Between the rear cover and the bearing plate of a servo motor, a seal must keep out dust and splashing water (IP54) close to a winding that runs at 140 °C. A metal lip on the cover, 52.4 mm in diameter, holds the joint open by 0.8 mm; the joint's outline is 60 mm across, with four 38.4 mm flats and corners stepped in to (23.3, 19.2) and (19.2, 23.3) from the motor's axis. Four M3 screws cross it at (16.5, -26.5) and its quarter turns, four 5.5 mm screw heads stand in it at (-16.5, -26.5) and its quarter turns, and 20,000 are needed a year.

Silicone stands the heat beside the winding and stays soft enough for small screws to squeeze. The sheet is 1 mm thick in a 0.8 mm joint, a squeeze of 20 percent that the metal lip sets, whatever the screw torque.

The bore is 52.6 mm, so the gasket drops round the lip with 0.1 mm to spare on each side. The outside follows the joint. Four 3.4 mm holes pass the screws, and four open notches clear the screw heads. Beside a head, 1.8 mm of rubber remains between notch and bore, and that is the narrowest seal.

Next to each screw hole the web to the edge is only 1 mm wide. A steel-rule die would tear it, so the gasket is press-moulded, with one flat face as the parting.

CAD program (CadQuery, mm):

```python
"""Cover gasket."""

from math import cos, radians, sin
import cadquery as cq

FRAME = 60
FLAT_W = 38.4
RECESS = 23.3
EDGE_R = 1
SCREW_OUT, SCREW_ALONG = 26.5, 16.5
M3_CLEAR = 3.4
GASKET_T = 1
GASKET_BORE = 52.6
HEAD_ROOM_R = 3.1


def around(corners, count):
    """The corners of one sector, repeated round the axis."""
    turns = [radians(360 * k / count) for k in range(count)]
    return [(x * cos(a) - y * sin(a), x * sin(a) + y * cos(a)) for a in turns for x, y in corners]


COVER_SCREWS = around([(SCREW_ALONG, -SCREW_OUT)], 4)


def body_corners():
    """The section that flange skirt, housing, bearing plate, gasket and cover share."""
    side, flat = FRAME / 2, FLAT_W / 2
    return around([(side, -flat), (side, flat), (RECESS, flat), (flat, RECESS)], 4)


def corner_notch(radius):
    """Room for a screw head at one end of the -y flat."""
    x, y = SCREW_ALONG - radius, -SCREW_OUT + radius
    return (
        cq.Workplane("XY")
        .center(-(x + 6), y - 6)
        .rect(12, 12)
        .extrude(GASKET_T)
        .edges("|Z and >X and >Y")
        .fillet(radius)
    )


gasket = (
    cq.Workplane("XY")
    .polyline(body_corners())
    .close()
    .extrude(GASKET_T)
    .edges("|Z")
    .fillet(EDGE_R)
)
gasket = gasket.cut(cq.Workplane("XY").circle(GASKET_BORE / 2).extrude(GASKET_T))

notch = corner_notch(HEAD_ROOM_R)
for k in range(4):
    gasket = gasket.cut(notch.rotate((0, 0, 0), (0, 0, 1), 90 * k))

gasket = gasket.cut(
    cq.Workplane("XY").pushPoints(COVER_SCREWS).circle(M3_CLEAR / 2).extrude(GASKET_T)
)

result = gasket
```
